- Upper half of a toy aircraft's plug-in battery, and what the 12.7 g battery hangs by.
- Datum: middle of the joint with the case below; x aft, y right, z up, mm.
- Case: 47 x 23.4, corner radius 3, ABS, permanently joined; its rebate is 0.5 deep and begins 0.55 in from the edge.
- Bay: roof at z 4.4, walls at y ±11.9, 1.1 thick. Ledges in them at z -0.1 run from x -20.7 to -16.2 and from 9.8 to 14.3. Behind each front ledge a 60° passage 3.85 wide leads down; behind the rear ones a 60° slope leads down and the wall ends. The battery slides 4.4 aft to get there.
- Cell: 30 x 20, centre x 6.2, top z 1.9, held by 1.5 foam tape, 24 x 10. It warms and swells.
- Charge board: top z -1.6, 11.6 x 20.8, centre x -16.4. It also warms.
- Front mouths: USB-C shell 8.94 x 3.2 at y -4.2, z 0; power socket 5.1 x 2.6 at y 6, z -0.3.
- 200,000 a year.

Height is tight between cell and bay roof. The lid is 4.2 mm high, which leaves 0.2 mm under the roof. Its own roof is 0.95 mm thick, so the foam tape has 1.35 mm of room and is pressed by 0.15 mm. It holds the cell and can give when the cell swells.

I mould it in ABS, like the case, so that the two weld. A tongue 0.5 mm deep fits the rebate and locates the halves.

Four lugs, 3 mm long, 1.2 mm high and 1.1 mm proud, ride on the ledges. On the 60° slope a lug takes 3 + 1.2 / tan 60° = 3.7 mm, so it passes the 3.85 mm gap.

Four posts reach down over the charge board but stop 0.2 mm short of it, so that the weld does not shake it. Slots in the roof let heat out over the board and beside the tape.

CAD program (CadQuery, mm):

```python
"""Battery lid. The plain half, with the lugs that ride on the bay's ledges."""

import cadquery as cq

DRAFT = 1  # degrees on moulded walls, half of it on ribs
PLAY = 0.2  # between mouldings that slide together
BOARD_T = 0.8
POWER_Y = 6
CASE_L = 47
CASE_W = 23.4
CASE_R = 3
LID_H = 4.2
CASE_WALL = 1.1
LID_ROOF = 0.95
SEAM_STEP, SEAM_GAP = 0.5, 0.1  # a step locates the halves for welding
CASE_LUGS = (-19, 11.5)
CASE_LUG = (3, 1.1, 1.2)
CASE_NICK_X, CASE_NICK = (-16.8, 17.8), (0.8, 0.2)
VENT_PITCH = 2.4
LID_VENT_W = 1.25
CHARGER_L = 11.6
CHARGER_W = 20.8
CHARGER_Z = -2.4
CHARGER_X = CASE_WALL + PLAY + (CHARGER_L - CASE_L) / 2
CELL, CELL_X, TAPE = (30, 20, 7), 6.2, (24, 10, 1.5)  # the cell has 0.5 of room at its sides, and swells into its foam tape
CHARGER_RIBS, RIB = (-2.3, 2.2), 1.25
USB_Y = -4.2
USB_SHELL = (6.8, 8.94, 3.2)
POWER_SOCKET = (6.5, 5.1, 2.6)
POWER_Z = CHARGER_Z + BOARD_T + POWER_SOCKET[2] / 2


def drafted(x, y, z, length, width, height, radius=0.0, draft=DRAFT):
    """A block centred on x, y that rises from z (or hangs, if height is negative) and narrows by its draft."""
    outline = cq.Sketch().rect(length, width)
    if radius:
        outline = outline.vertices().fillet(radius)
    return cq.Workplane("XY", origin=(x, y, z)).placeSketch(outline).extrude(height, taper=draft)


def case_ports():
    """The mouths of the USB-C receptacle and the power socket, half in each shell."""
    return (
        cq.Workplane("YZ", origin=(-CASE_L / 2 - 0.5, 0, 0))
        .moveTo(USB_Y, 0)
        .slot2D(USB_SHELL[1] + PLAY, USB_SHELL[2] + PLAY)
        .moveTo(POWER_Y, POWER_Z)
        .rect(POWER_SOCKET[1] + PLAY, POWER_SOCKET[2] + PLAY)
        .extrude(CASE_WALL + 1.2)
    )


def case_room(height, draft=DRAFT):
    return drafted(0, 0, 0, CASE_L - 2 * CASE_WALL, CASE_W - 2 * CASE_WALL, height, CASE_R - CASE_WALL, draft)


def seam_step(gap=0.0):
    """The case's rebate as it is moulded, or less a gap the lid's tongue, before it is hollowed."""
    inset = CASE_WALL - SEAM_STEP - SEAM_GAP / 2 + gap
    return drafted(0, 0, 0, CASE_L - 2 * inset, CASE_W - 2 * inset, -SEAM_STEP, CASE_R - inset)


def case_nicks(height):
    """The fine grooves that cross both sides near the ends."""
    width, deep = CASE_NICK
    nicks = cq.Workplane("XY")
    for x in CASE_NICK_X:
        for side in (-1, 1):
            nicks = nicks.polyline([
                (x - width, side * (CASE_W / 2 + deep)),
                (x, side * (CASE_W / 2 - deep)),
                (x + width, side * (CASE_W / 2 + deep)),
            ]).close()
    return nicks.extrude(height, taper=-DRAFT / 2)


lid = drafted(0, 0, 0, CASE_L, CASE_W, LID_H, CASE_R).faces(">Z").edges().fillet(0.9)
lid = lid.union(seam_step(SEAM_GAP))
lid = lid.cut(case_room(LID_H - LID_ROOF)).cut(case_room(-SEAM_STEP, -DRAFT)).cut(case_nicks(LID_H))

roof = LID_H - LID_ROOF
vents = (  # slots that cool the charger and the cell: x, y, columns, rows, length
    (CHARGER_X + 1.5, 0, 1, 7, CHARGER_L),
    (CELL_X, -3 * VENT_PITCH, 2, 2, CELL[0] / 2 - 2.5),
    (CELL_X, 3 * VENT_PITCH, 2, 2, CELL[0] / 2 - 2.5),
    (CELL_X + (CELL[0] + TAPE[0]) / 4 + 0.2, 0, 1, 4, (CELL[0] - TAPE[0]) / 2 - 0.4),
)
for x, y, columns, rows, length in vents:
    lid = lid.cut(
        cq.Workplane("XY", origin=(x, y, roof))
        .rarray(CELL[0] / 2 - 1, VENT_PITCH, columns, rows)
        .rect(length, LID_VENT_W)
        .extrude(LID_ROOF)
    )

for side in (-1, 1):
    for x in CASE_LUGS:
        lid = lid.union(drafted(x, side * (CASE_W / 2 + CASE_LUG[1] / 2 - 0.2), 0, CASE_LUG[0], CASE_LUG[1] + 0.4, CASE_LUG[2]))
    for x in CHARGER_RIBS:  # they keep the charge board down, and stop short of it so that the weld does not shake it
        lid = lid.union(drafted(CHARGER_X + x, side * (CHARGER_W / 2 - 0.25), roof, RIB + 0.1, RIB + 0.5, -roof, draft=DRAFT / 2))
        lid = lid.union(drafted(CHARGER_X + x, side * (CHARGER_W / 2 - RIB / 2 + 0.05), 0, RIB, RIB, CHARGER_Z + BOARD_T + PLAY))
lid = lid.cut(case_ports())

result = lid
```
